- Job: takes one fork of a lift truck, so that a 255 kg robot on its pedestal can be lifted. One sits on each side.
- Fork: 125 mm wide, 45 mm thick. Its middle runs 298 mm from the robot's upright axis and 64 mm above the underside of the robot's base.
- A foot of the base reaches under and into this space: 94 mm wide, out to 233 mm from the axis. Its ribs are 52 mm high at 209 mm from the axis and fall away outward.
- Two 8 mm steel plates hold the part to the base. They stand across the fork, 28 to 36 mm either side of the foot's middle, and reach round the part.
- Load: 1.3 kN upward from the fork, with shocks of twice that.
- Used in transport, indoors and out. 240 a year.

A closed channel round the fork is all that's needed, and box tube already has that shape. I saw 200 mm lengths of 177.8 × 76.2 × 4.76 mm tube in S235, which welds readily to the plates. Inside it measures 168 × 67 mm. The foot's ribs take about 10 mm of that width, and the driver still has room to aim a 125 × 45 fork.

The fork lifts against the upper wall. Taken as a plain strip across the tube, 1.3 kN in its middle gives 1,300 × 168/4 = 55 N m, and 72 MPa in a strip 200 wide and 4.76 thick. Doubled by a shock, that is 145 MPa, still below the 235 MPa yield.

The tube's inner side lies 209 mm from the axis, so the foot would run into it. A notch in the lower inner edge, 104 mm long, 30 deep and 36 high, leaves 5 mm at each end of the foot, 6 mm in front of it and about 10 mm above its ribs.

CAD program (CadQuery, mm):

```python
"""Fork pocket. The origin is the tube's middle, 298 mm from the robot's upright axis and 64 mm above the underside of its base; x runs along the fork, y toward the robot's axis, z up."""

import cadquery as cq

POCKET_W = 177.8
POCKET_H = 76.2
POCKET_WALL = 4.76
POCKET_L = 200
POCKET_CORNER = 9
POCKET_NOTCH = (104, 30, 36)


def rounded_bar(w, h, corner):
    return cq.Workplane("YZ").rect(w, h).extrude(POCKET_L / 2, both=True).edges("|X").fillet(corner)


def box_section(w, h, wall, corner):
    return rounded_bar(w, h, corner).cut(rounded_bar(w - 2 * wall, h - 2 * wall, corner - wall))


def pocket_notch():
    return (
        cq.Workplane("XY", origin=(0, POCKET_W / 2, -POCKET_H / 2))
        .rect(POCKET_NOTCH[0], 2 * POCKET_NOTCH[1])
        .extrude(POCKET_NOTCH[2])
        .edges("|Z")
        .fillet(10)
    )


pocket = box_section(POCKET_W, POCKET_H, POCKET_WALL, POCKET_CORNER).cut(pocket_notch())

result = pocket
```
